- Closes the filler of a drone's 8 litre spray tank; opened by gloved hands at each refill.
- Datum: the neck's lip, z outward along its axis.
- Neck: 90 mm outside. Its thread is 93.6 over the crests, pitch 6, 60 degrees with a 1.8 mm flat, 1.5 turns, starting 19.5 below the lip.
- On the lip lie a 2 mm foam ring, a sieve's 1 mm rim and a second 2 mm foam ring. Each foam ring seals at 1.4 mm, and both together push back with 120 N.
- A push-in vent valve needs an 8 mm hole in a 2.5 mm wall.
- The front cover stands 64 mm from the neck's axis.
- Sun and spray chemicals.
- 5,000 a year.

Polypropylene resists the chemicals and moulds cheaply. Sun makes the plain grade brittle, so the lid needs a black one, stabilised against UV. The lid has two walls: an inner collar for the thread, and an outer skirt for the hand. Both stay thin, where one solid wall from thread to grip would sink. Eight ribs on the skirt give a gloved hand its hold. Over them the lid has a radius of 58 mm, 6 mm short of the cover.

The sealing face lies 3.8 mm above the lip: two foam rings at 1.4 and the rim at 1.

The collar is moulded plain, and the thread is cut on a lathe. At 5,000 a year that spares an unscrewing core, at the price of one more step. A turned relief above the thread lets the tool run out. The thread has 0.5 mm of radial play for a moulded neck. A chamfer at the mouth cuts back the first turn, so that it starts blunt instead of as a feather edge.

CAD program (build123d, mm):

```python
"""Tank lid."""

import math
from functools import cache
from build123d import *

DRAFT = 1
CUT = Mode.SUBTRACT
NECK_D = 90
NECK_PITCH = 6
THREAD_Z = -19.5
THREAD_DEPTH = 1.8
THREAD_PLAY = 0.5


def sin(a):
    return math.sin(math.radians(a))


def tan(a):
    return math.tan(math.radians(a))


def oblong(x0, x1, y0, y1, r=0):
    return [(x0, y0, r), (x1, y0, r), (x1, y1, r), (x0, y1, r)]


def inset(points, by):
    """The outline of corners (x, y, radius), moved inward."""
    spots = [Vector(p[0], p[1]) for p in points]
    hand = math.copysign(1, sum(spots[k - 1].cross(p).Z for k, p in enumerate(spots)))
    moved = []
    for k, p in enumerate(spots):
        a, b = (p - spots[k - 1]).normalized(), (spots[(k + 1) % len(spots)] - p).normalized()
        q = p + Vector(-a.Y - b.Y, a.X + b.X) * (hand * by / (1 + a.dot(b)))
        r = points[k][2] if len(points[k]) > 2 else 0
        moved.append((q.X, q.Y, r and max(r - by * math.copysign(1, hand * a.cross(b).Z), 0.3)))
    return moved


def sketch(points, z=0):
    """A face through corners (x, y, radius) at height z, which may be a slope: ((x, z), (x, z))."""
    (xa, za), (xb, zb) = z if isinstance(z, tuple) else ((0, z), (1, z))
    spots = [Vector(p[0], p[1], za + (zb - za) * (p[0] - xa) / (xb - xa)) for p in points]
    bends = []
    for k, p in enumerate(spots):
        r = points[k][2] if len(points[k]) > 2 else 0
        a, b = (spots[k - 1] - p).normalized(), (spots[(k + 1) % len(spots)] - p).normalized()
        half = a.get_angle(b) / 2
        bends.append((p + a * (r / tan(half)), p + (a + b).normalized() * (r / sin(half) - r), p + b * (r / tan(half))) if r else (p,))
    edges = []
    for k, bend in enumerate(bends):
        if (bend[0] - bends[k - 1][-1]).length > 1e-6:
            edges.append(Edge.make_line(bends[k - 1][-1], bend[0]))
        if len(bend) == 3:
            edges.append(Edge.make_three_point_arc(*bend))
    return Face(Wire(edges))


def pad(points, z0, z1, on=Plane.XY, mode=Mode.ADD, draft=DRAFT):
    """An outline extruded with draft: full size at z0."""
    return loft([on * sketch(points, z0), on * sketch(inset(points, abs(z1 - z0) * tan(draft)), z1)], ruled=True, mode=mode)


def turned(profile, at=((0, 0),), on=Plane.XY, mode=Mode.ADD):
    """A profile of (r, z, corner radius) revolved about z, at each place."""
    solid = Solid.revolve(Plane.XZ * sketch(profile), 360, Axis.Z)
    return add([on * (Pos(*p) * solid) for p in at], mode=mode)


def ring(bore, d, z0, z1, on=Plane.XY, mode=Mode.ADD):
    return turned(oblong(bore / 2, d / 2, z0, z1), on=on, mode=mode)


def screw_thread(tip_r, tip, height, z, turns):
    """A 60 degree ridge or groove with a flat tip, which rises from the height z."""
    foot = tip / 2 + height * tan(30)
    section = Plane.XZ * sketch([(tip_r - height, z - foot), (tip_r, z - tip / 2), (tip_r, z + tip / 2), (tip_r - height, z + foot)])
    return Rot(0, 0, 20) * Solid.sweep(section, Edge.make_helix(NECK_PITCH, turns * NECK_PITCH, tip_r, (0, 0, z)), is_frenet=True)


SIEVE_RIM, LID_GASKET_T, LID_SKIRT, LID_COLLAR, LID_CROWN, VENT_D = 1, 2, -35, -23, 11.6, 8
LID_THREAD_D, LID_GROOVE = NECK_D + 2 * (THREAD_DEPTH + THREAD_PLAY), 2.2
LID_MOUTH = THREAD_DEPTH + 0.3  # a chamfer past the thread's root, so that the first turn starts blunt
LID_RELIEF = (LID_THREAD_D + 0.2, 2 * NECK_PITCH)  # the thread's run-out
SIEVE_Z = 0.7 * LID_GASKET_T  # a ring of closed-cell polyethylene foam lies on each side of the sieve's rim: 120 N, or 3 N m at the lid
LID_SEAT = 2 * SIEVE_Z + SIEVE_RIM


@cache
def tank_lid_moulding():
    """A collar for the thread, inside a ribbed skirt."""
    r = NECK_D / 2
    bore = r + THREAD_PLAY
    with BuildPart() as part:
        turned([(r + 8.8, LID_SKIRT), (r + 11, LID_SKIRT), (r + 10.2, LID_CROWN - 6, 4), (r - 16, LID_CROWN), (VENT_D / 2, LID_CROWN),
                (VENT_D / 2, LID_CROWN - 2.5), (r - 16.3, LID_CROWN - 2.5), (r - 5, LID_SEAT + 2.2), (r - 3.8, LID_SEAT), (bore - 0.2, LID_SEAT),
                (bore + 0.1, LID_COLLAR + LID_MOUTH), (bore + LID_MOUTH, LID_COLLAR), (bore + 3.3, LID_COLLAR), (bore + 3.6, LID_SEAT), (r + 7.8, LID_SEAT - 0.8, 1.2)])
        for k in range(8):
            pad(oblong(r + 9.5, r + 13, -1.3, 1.3, 1), LID_SKIRT, LID_CROWN - 14, Plane(Rot(0, 0, 45 * k)))  # grip ribs
    return part.part


d, length = LID_RELIEF
with BuildPart() as part:
    add(tank_lid_moulding())
    ring(NECK_D - 1, d, LID_SEAT - LID_GASKET_T - length, LID_SEAT - LID_GASKET_T, mode=CUT)
    for k in range(-1, 3):
        add(screw_thread(LID_THREAD_D / 2, LID_GROOVE, THREAD_DEPTH + 0.5, THREAD_Z + 0.45 + k * NECK_PITCH, 1), mode=CUT)

result = part.part
```
